A pinion swings the whole drive wheel of a carrier by way of this gear, which lies clamped between the wheel's gearbox below and a slewing ring above.

Datum: the steering axis and the gear's lower face.

- Pinion: 24 teeth, module 3, pressure angle 20°, 216 mm from the axis. It covers heights from −4 to 23 mm.
- Ratio 5:1. Torque on the gear: 400 N m rated, 800 N m peak. Swing ±140°.
- Gearbox pilot: 159.95 mm, entering from below and going on into the ring.
- Eight M10 screws on a 190 mm circle pass through.
- Slewing ring: its inner ring, 227.6 mm outside diameter, lies on the gear and turns with it. Its outer ring, 295 mm outside diameter, stands still, 5 mm above the gear.
- A proximity switch above, 160 mm from the axis and 45° to the left of straight back (−45° in the program, whose X points to the rear), must find straight ahead by the head of one M8 screw, and not see the gear.
- Light grease, dust. 10 a year.

The pinion and its distance settle the teeth: 2 × 216 / 3 − 24 = 120, a pitch circle of 360 mm. At peak torque the tooth force is 800 / 0.18 = 4.4 kN. On a face of 19.05 mm that bends the tooth with about 170 MPa, which hardened and tempered 42CrMo4 carries easily. The pinion covers this face with 4 mm over at each side.

For ten a year I cut the blank from plate by laser, drill and bore it, and hob it on that bore, so that teeth and pilot share one centre. After hardening the 160 mm bore is ground, with the gear set true by its teeth, so that the two keep that centre. It has a lead-in on the lower side, where the gearbox pilot enters. The teeth are thinned by 0.1 mm for backlash.

Eight 11 mm holes pass the clamping screws. The M8 thread for the index screw sits at 160 mm radius, between the slewing ring's edge at 147.5 and the tooth roots at 176.

The part in build123d (millimetres):

```python
"""Steering gear."""

from math import acos, cos, pi, radians, sin, tan
from build123d import *

THICK_T = 19.05
CLEARANCE = {3: 3.4, 4: 4.5, 5: 5.5, 6: 6.6, 8: 9, 10: 11, 12: 13.5, 16: 17.5}
LEAD_IN = 0.8  # chamfer at the mouth of a seat
SLEWING_BORE = 160
INNER_PCD = 190
MODULE = 3
GEAR_TEETH = 120
BACKLASH = 0.1
MESH_ANGLE = 45
INDEX_R = 160
UP = (0, 0, 1)
DOWN = (0, 0, -1)
BASE = (Align.CENTER, Align.CENTER, Align.MIN)


def at(x, y, z, way=UP, x_dir=None):
    """A place whose Z points along way."""
    return Location(Plane((x, y, z), x_dir or ((0, 1, 0) if abs(way[0]) > 0.7 else (1, 0, 0) if way[0] == 0 else None), way))


def circle(count, diameter, z=0, start=0, way=UP):
    return [at(diameter / 2 * cos(a), diameter / 2 * sin(a), z, way) for a in (radians(start + 360 * k / count) for k in range(count))]


def holes(places, d, depth=60):
    with Locations(*places):
        Hole(d / 2, depth)


def seat(place, d):
    """A bore right through, with a lead-in at its mouth."""
    with Locations(place):
        CounterSinkHole(d / 2, d / 2 + LEAD_IN, counter_sink_angle=90)


def rod(d, z0, z1, mode=Mode.ADD):
    with Locations((0, 0, z0)):
        Cylinder(d / 2, z1 - z0, align=BASE, mode=mode)


def gear_outline(teeth):
    """Involute teeth of 20 degrees, the first on +X."""
    pitch = MODULE * teeth / 2
    base, root, tip = pitch * cos(radians(20)), pitch - 1.25 * MODULE, pitch + MODULE
    involute = lambda r: tan(acos(min(base / r, 1))) - acos(min(base / r, 1))
    half = lambda r: (pi * MODULE / 2 - BACKLASH) / (2 * pitch) + involute(pitch) - involute(r)
    radii = [root + (tip - root) * k / 5 for k in range(6)]
    edges = []
    for tooth in range(teeth):
        point = lambda r, angle: Vector(r * cos(angle + 2 * pi * tooth / teeth), r * sin(angle + 2 * pi * tooth / teeth))
        edges += [
            Edge.make_spline([point(r, -half(r)) for r in radii]),
            Edge.make_three_point_arc(point(tip, -half(tip)), point(tip, 0), point(tip, half(tip))),
            Edge.make_spline([point(r, half(r)) for r in reversed(radii)]),
            Edge.make_three_point_arc(point(root, half(root)), point(root, pi / teeth), point(root, 2 * pi / teeth - half(root))),
        ]
    return Face(Wire(edges))


hobbed = True

with BuildPart() as gear:
    if hobbed:
        extrude(gear_outline(GEAR_TEETH), amount=THICK_T)
    else:
        rod(MODULE * (GEAR_TEETH + 2), 0, THICK_T)
    seat(at(0, 0, 0, DOWN), SLEWING_BORE)
    holes(circle(8, INNER_PCD), CLEARANCE[10])
    holes([Rot(Z=-MESH_ANGLE) * Pos(INDEX_R, 0)], 8)

result = gear.part
```
